Between a lifting actuator and the brush deck of a floor scrubber sits a sliding block that presses the deck down through two springs, yet leaves the deck 40 mm of travel along it: at work the deck stands halfway, with 20 mm to rise over a sill and 20 mm to sink as the bristles wear. Two shoulder screws, 8 mm thick and 70 mm long under 13 mm heads, stand on the deck 28 mm to either side of the actuator's axis; the springs round them are 26 mm across, 63 mm long when fitted and 18 mm when solid. The actuator's 20 mm rod ends 9 mm below its cross pin, which is 6 mm thick with 37 mm between head and clip; it pushes or pulls with at most 750 N, water and grit are about, and 400 blocks are made a year.

The block slides on wet steel with no grease, so I mill it from acetal, which runs dry and does not corrode. Its height follows from the screws: 70 mm less 40 mm of travel leaves 30 mm.

The springs stand in bores of 27 mm, 23 mm deep. When the block lands on the deck they are 23 mm long, still 5 mm short of solid. The 7 mm left above them guides on the screws through 8.3 mm holes.

A 22 mm bore takes the rod. The cross pin sits 20 mm up, so the rod's end stays 11 mm above the block's base. The width of 36.5 mm fits the pin's 37 mm. At 750 N the pin bears on 2 × 7.25 × 6 = 87 mm², or 8.6 MPa. The length is 90 mm, with 3.5 mm walls beside the spring bores.

The model, in build123d:

```python
"""Crosshead."""

from build123d import *

PLATE = 3.04
BASE = (Align.CENTER, Align.CENTER, Align.MIN)
CUT = Mode.SUBTRACT
CLEVIS_D = 6
DECK_FLOAT = 40
DECK_Z = 102
DECK_TOP = DECK_Z + PLATE
CROSSHEAD = (36.5, 90, 30)
GUIDE_Y = 28
SPRING = (2, 26, 63)
CROSSHEAD_PIN_Z = DECK_TOP + DECK_FLOAT + 20


def rod(start, way, d, length, mode=Mode.ADD):
    with Locations(Plane(start, z_dir=way)):
        Cylinder(d / 2, length, align=BASE, mode=mode)


with BuildPart() as part:
    Box(*CROSSHEAD, align=BASE)
    Cylinder(11, 100, mode=CUT)
    with GridLocations(0, 2 * GUIDE_Y, 1, 2):
        Cylinder(4.15, 100, mode=CUT)
        Cylinder(SPRING[1] / 2 + 0.5, SPRING[2] - DECK_FLOAT, align=BASE, mode=CUT)
    rod((-20, 0, CROSSHEAD_PIN_Z - DECK_TOP - DECK_FLOAT), (1, 0, 0), CLEVIS_D, 40, CUT)

result = part.part
```
